A rack of module 0.8 and 20° pressure angle, 5 mm wide, must turn a gripper's first jaw by 90° in 12.57 mm of travel. The pinion for this also drives a second wheel the opposite way at 1:1, on a parallel axis 16.5 mm away; that wheel's teeth lie in two rims, 2.7 mm wide, at the ends of an 11.2 mm length. The pinion sits on a plain 8.96 mm h6 shaft, which is pushed in last and at any angle, and runs between two flat bearing flanges 11.26 mm apart. Up to 161 N comes from the rack, 1.3 N m in all, for 10 million greased cycles. Backlash should be 0.04 mm in each mesh. Plan for 5,000 a year.

A quarter turn in 12.57 mm needs a pitch radius of 8 mm, which is 20 teeth of module 0.8. Unshifted, two such wheels would run 16 mm apart; a shift of 0.346 on each spreads them to 16.5 mm. Each tooth is 0.02 mm thinner, half of a mesh's backlash.

The blank is turned and the teeth are hobbed in 42CrMo4, bought at 30 HRC. No quench follows, so bore and teeth keep their size. The rack presses the flanks with about 670 MPa; I estimate that this steel bears 760, to be proved by a life test.

The bore is plain, 8.93 mm H6. The shaft is 0.03 mm tight in it, and 0.012 mm at the loose end of both bands, so it needs no key and can go in at any angle. About 2.8 mm of steel remains under the teeth. The length of 11.2 mm leaves 0.06 mm of end play, and the flat ends run on the flanges.

CAD program (build123d, mm):

```python
"""Wide pinion."""

import math
from functools import cache
from build123d import *

EDGE_BREAK = 0.3
MODULE = 0.8
TEETH = 20
SHIFT = 0.346  # spreads the two pinions to the pivots' distance
PRESSURE_ANGLE = 20
BACKLASH = 0.04  # in each mesh
THINNING = BACKLASH / 2  # off each tooth
PITCH_R = MODULE * TEETH / 2
DATUM_R = PITCH_R + SHIFT * MODULE
PITCH = math.pi * MODULE
PINION_L = 11.2
PINION_BORE = 8.93  # H6, pressed on the h6 shaft
RISING = (Align.CENTER, Align.CENTER, Align.MIN)


def tan(degrees):
    return math.tan(math.radians(degrees))


def core_pin(plane, d, length, angle, tip_r=0):
    """A tapered pin that stands on the plane, d across at its root."""
    with BuildPart() as pin:
        Cone(d / 2, d / 2 - length * tan(angle), length, align=RISING)
        if tip_r:
            fillet(pin.edges().sort_by(Axis.Z)[-1], tip_r)
    return plane * pin.solid()


def lead_in(plane, d, size=EDGE_BREAK):
    """The 45 degree chamfer at the mouth of a hole that runs along the plane's normal."""
    return core_pin(plane, d + 2 * size, size + 0.1, 45)


def facing(x, y, z, way):
    return Plane((x, y, z), z_dir=way)


def involute_teeth():
    """The pinions' outline, with a tooth on +X."""
    base_r, root_r, tip_r = PITCH_R * math.cos(math.radians(PRESSURE_ANGLE)), DATUM_R - 1.25 * MODULE, DATUM_R + MODULE
    involute = lambda r: math.sqrt((r / base_r) ** 2 - 1) - math.acos(base_r / r)
    half = lambda r: (PITCH / 4 + SHIFT * MODULE * tan(PRESSURE_ANGLE) - THINNING / 2) / PITCH_R + involute(PITCH_R) - involute(r)
    radii = [base_r + (tip_r - base_r) * (k / 5) ** 1.5 for k in range(6)]
    polar = lambda r, a: (r * math.cos(a), r * math.sin(a))
    step, foot = 2 * math.pi / TEETH, half(base_r) + 0.1 / root_r
    with BuildSketch() as outline:
        with BuildLine():
            for k in range(TEETH):
                a = k * step
                for way in (-1, 1):
                    Line(polar(root_r, a + way * foot), polar(base_r, a + way * half(base_r)))
                    Spline(*[polar(r, a + way * half(r)) for r in radii])
                ThreePointArc(polar(tip_r, a - half(tip_r)), polar(tip_r, a), polar(tip_r, a + half(tip_r)))
                ThreePointArc(polar(root_r, a + foot), polar(root_r, a + step / 2), polar(root_r, a + step - foot))
        make_face()
    return outline.sketch


@cache
def make_wide_pinion():
    """A plain bore for the shaft; the flat ends run on the bushes' flanges."""
    with BuildPart() as part:
        extrude(involute_teeth(), amount=PINION_L, dir=(0, 0, 1))
        Cylinder(PINION_BORE / 2, PINION_L, align=RISING, mode=Mode.SUBTRACT)
        for z, way in ((0, 1), (PINION_L, -1)):
            add(lead_in(facing(0, 0, z, (0, 0, way)), PINION_BORE), mode=Mode.SUBTRACT)
    return part.part


result = make_wide_pinion()
```
